A dispenser with eight tips reaches sixteen rows by shifting the plate across its carrier. Design the piece that turns a bar's lengthwise stroke into that shift and takes the plate adapter with it; 500 a year.

Datum: the left guide screw's axis, at the carrier's top; x right, y to the rear, mid-position.
- Shift 2.25 mm either way, 4.5 ±0.2 in all.
- Guide screws: 4 mm shoulders at x 0 and 45, heads 5 mm up.
- Bar pins: 3 mm, at x -24 and 62, y 1, rising 2.2 mm. They move 4 mm either way along x, then 1 mm more that must not shift the plate. The bar has 0.05 mm of play either way across the carrier. A third pin, at x 82, y 1, moves with them beside the piece, which must clear it.
- Adapter, resting on the carrier: 3.9 mm pegs at x -10 and 48, y -38, reaching 2.5 mm down. Rear edge at y -7.9. A tab at x 12 to 32 reaches y -5.4, 1.9 mm high, and must be held down. Stops at x -45 to -17 and 41 to 69 reach y -5.9. It tilts 5° about its rear edge to come off.
- The carrier's top is open 2.9 mm deep from x -22 to 70, back to y 4.
- The bar pushes with 12.5 N at most; ethanol.

Pins slide in it and it slides on the carrier, so I mill it from acetal, which runs dry on metal and stands ethanol.

Two grooves underneath, 3.04 mm wide and 2.3 deep, rise 2.25 mm over 4 mm of stroke, about 29°. Each end then runs level for 1.2 mm, which takes up the last millimetre of the bar. Slots across the piece guide it on the screws. The left one is 4.1 mm wide and places it; the right one is 4.6, so the screws' spacing cannot jam it. The pegs work the same way, with a 3.95 mm hole at the left and a 5 x 3.95 slot at the right. Play of 0.05 mm either way at pin and peg would be easier to mill, but the bar has as much in the carrier; added up over both ends, that could reach 0.3 mm, 0.1 more than allowed. So the grooves are 3.04 mm wide at most, and the peg hole and the width of the peg slot 3.95 at most: 0.02, 0.025 and the bar's 0.05, twice over, make 0.19. With 2.4 mm of peg in so close a hole, the adapter would bind as it tilts: 30.1 mm from its rear edge that takes up to 2.4² / (4 x 30.1) = 0.048 mm of play in all. So the top 1.5 mm of the peg hole and slot is 4.4 mm across; the 0.9 mm of peg left in the close part takes less than 0.01.

A 2.7 mm tongue reaches under the adapter to the pegs. Its top is relieved 0.1 mm so the adapter rests on the carrier only. A pocket hooks over the adapter's tab, and the front edge stands 0.7 mm off the adapter to let it tilt. The top, 4.8 mm up, stays 0.2 under the screw heads.

CAD program (build123d, mm):

```python
"""Row slide. The brief's datum lies at x 38, y 51, z 7 here."""

from build123d import *

CARRIER_Y = (-47, 58)
CARRIER_TOP = 7
NEST_W = 86.2
ADAPTER_X, ADAPTER_Y = (-7, 113), (-55.5, NEST_W / 2)
NEST_WALL = 2
REAR_STOPS = [(-7, 21), (79, 107)]
PEGS = [(28, 13), (86, 13)]
TONGUE_X = (22, 92)
HOOK_X = (50, 70)
BAR_Y = 51
BAR_W = 8
BAR_Z = 0
BAR_STROKE, BAR_DWELL, ROW_SHIFT = 4, 1, 2.25  # either side of mid-position; the dwell is the bar's last millimetre, which shifts nothing
CAM_PINS = (14, 100)
CAM_Y = 52
GUIDE_PINS = (38, 83)
GUIDE_PIN_L, TONGUE_T, CAM_DEEP = 12, 2.7, 2.3
BELOW = (Align.CENTER, Align.CENTER, Align.MAX)
CUT = Mode.SUBTRACT


def rect(x, y, radius=0, mode=Mode.ADD):
    """A rectangle from x[0] to x[1] and from y[0] to y[1]."""
    with Locations((sum(x) / 2, sum(y) / 2)):
        size = abs(x[1] - x[0]), abs(y[1] - y[0])
        RectangleRounded(*size, radius, mode=mode) if radius else Rectangle(*size, mode=mode)


def holes(places, d, depth):
    with Locations(*places):
        Cylinder(d / 2, depth, align=BELOW, mode=CUT)


def corners_at(sketch, *points):
    return [sketch.vertices().sort_by_distance(point)[0] for point in points]


back, nose = ADAPTER_Y[1] + 0.7, (REAR_STOPS[0][1] + 2, REAR_STOPS[1][0] - 2)  # room for the adapter to tilt
face = back + NEST_WALL + 0.2
with BuildPart() as slide:
    with BuildSketch(Plane.XY.offset(CARRIER_TOP)) as plan:
        rect(ADAPTER_X, (face, CARRIER_Y[1]))
        rect(nose, (back, BAR_Y))
        fillet(corners_at(plan, *[(x, face) for x in nose]), 1.6)
    extrude(amount=BAR_Z + GUIDE_PIN_L - 0.2 - CARRIER_TOP)
    with BuildSketch(Plane.XY.offset(CARRIER_TOP)) as tongue:  # it reaches under the adapter; its root lies over the shift bar
        rect(TONGUE_X, (PEGS[0][1] - 5, BAR_Y + BAR_W / 2 - ROW_SHIFT - 0.3), 2)
    extrude(amount=-TONGUE_T)
    with BuildSketch(Plane.XY.offset(CARRIER_TOP)):  # relieved, so that the adapter lies on the carrier only
        add(tongue.sketch_local)
        add(plan.sketch_local, mode=CUT)
    extrude(amount=-0.1, mode=CUT)
    with BuildSketch(Plane.XY.offset(CARRIER_TOP + CAM_DEEP)):  # the adapter's tab hooks in here
        rect((HOOK_X[0] - 3, HOOK_X[1] + 3), (back - 3.5, back + 2.8), 1.6)
    extrude(amount=-CAM_DEEP - TONGUE_T, mode=CUT)
    holes([(*PEGS[0], CARRIER_TOP)], 3.95, TONGUE_T)  # at most, like the peg slot's width and the grooves' 3.04: their play adds to the bar's
    with BuildSketch(Plane.XY.offset(CARRIER_TOP)):  # the left peg and the left screw place it; the right ones have room along x
        with Locations(PEGS[1]):
            SlotOverall(5, 3.95)
        for x, wide in zip(GUIDE_PINS, (4.1, 4.6)):
            with Locations((x, BAR_Y)):
                SlotOverall(2 * ROW_SHIFT + 4.4, wide, rotation=90)
    extrude(amount=5, both=True, mode=CUT)
    with BuildSketch(Plane.XY.offset(CARRIER_TOP)):  # wider mouths, 1.5 deep under the relief, let the pegs tilt out
        with Locations(PEGS[0]):
            Circle(2.2)
        with Locations(PEGS[1]):
            SlotOverall(5.5, 4.4)
    extrude(amount=-0.1 - 1.5, mode=CUT)
    with BuildSketch(Plane.XY.offset(CARRIER_TOP)):
        with Locations(*[(x, CAM_Y) for x in CAM_PINS]):
            SlotCenterPoint((0, 0), (BAR_STROKE, ROW_SHIFT), 3.04)
            for s in (-1, 1):
                SlotCenterPoint((s * (BAR_STROKE + 0.6 * BAR_DWELL), s * ROW_SHIFT), (s * BAR_STROKE, s * ROW_SHIFT), 3.04)
    extrude(amount=CAM_DEEP, mode=CUT)

result = slide.part
```
